- Job: top left edge of a robot's frame; carries the lid and holds the top of the side skin.
- Datum: the rail's front end.
- Three posts, 20 mm square, stand under it at 10, 104.5 and 312.5 mm, each with an M5 thread in its top.
- Two cross rails meet its inner side at 128.5 and 348.5 mm, with M5 threads in their ends.
- Lid and seal lie flat on top; M4 lid screws at 33.5, 143.5, 253.5 and 363.5 mm.
- Skin lies flat on the outside; M4 screws at 10 and 377.5 mm.
- From 381.5 mm on, the skin curves gently inward, by 0.3 mm at 390 mm.
- The 260 N robot may be lifted by its two side rails.
- Needed: 20 a year.

Lid and skin need six M4 threads on two faces. Slot nuts in a 20 mm slot-6 profile give them all without tapping, and can shift to suit the sheet metal. The rail is 6063-T6, sawn to 383.5 mm, so that the last nut, at 377.5 mm, still lies fully in its slot.

Five M5 screws tie it to its neighbours: three from above into the posts, two from outside into the cross rails. Lid and skin lie flat on those same faces, so no head may stand out. Each hole has a 9 mm counterbore, 6 mm deep, which reaches the slot's floor and sinks a 5 mm cap head by 1 mm. The 5.5 mm holes leave some play for squaring the frame.

CAD program (CadQuery, mm):

```python
"""Left rail, along z from its front end; y points up and -x outward."""

import cadquery as cq

PITCH = {2.5: 0.45, 3: 0.5, 4: 0.7, 5: 0.8, 12: 1.0, 22: 1.0}
CLEAR = {2.5: 2.9, 3: 3.4, 4: 4.5, 5: 5.5, 12: 12.3, 22: 22.3}
COUNTERBORE = {4: 8, 5: 9}
TUB_T = 1.5
FRONT_X = -210
END_X = 173
PROFILE, SLOT_W, SLOT_LIP, SLOT_ROOM, SLOT_DEPTH = 20, 6, 1.8, 11, 6  # 20 x 20 slot 6 profile
POST_X = (FRONT_X + TUB_T + PROFILE / 2, -104, 104)
RAIL_END = END_X + 2
CROSS_X = (-80, 140)


def profile_outline():
    """Corners of the slot profile's section."""
    half, lip, floor = PROFILE / 2, PROFILE / 2 - SLOT_LIP, PROFILE / 2 - SLOT_DEPTH
    wall = [(half, SLOT_W / 2), (lip, SLOT_W / 2), (lip, SLOT_ROOM / 2), (lip - 1.6, SLOT_ROOM / 2), (floor, floor - 1.1)]
    side = [(half, 0.5 - half), *((x, -y) for x, y in wall), *wall[::-1], (half, half - 0.5)]
    return [
        *side,
        *((-y, x) for x, y in side),
        *((-x, -y) for x, y in side),
        *((y, -x) for x, y in side),
    ]


def slot_profile(length):
    """Along z from 0."""
    return (
        cq.Workplane("XY")
        .polyline(profile_outline())
        .close()
        .moveTo(0, 0)
        .circle((5 - PITCH[5]) / 2)
        .extrude(length)
    )


start = FRONT_X + TUB_T
rail = (
    slot_profile(RAIL_END - start)
    .copyWorkplane(cq.Workplane("ZX", origin=(0, PROFILE / 2, 0)))
    .pushPoints([(x - start, 0) for x in POST_X])
    .cboreHole(CLEAR[5], COUNTERBORE[5], SLOT_DEPTH)
    .copyWorkplane(cq.Workplane("ZY", origin=(-PROFILE / 2, 0, 0)))
    .pushPoints([(x - start, 0) for x in CROSS_X])
    .cboreHole(CLEAR[5], COUNTERBORE[5], SLOT_DEPTH)
)

result = rail
```
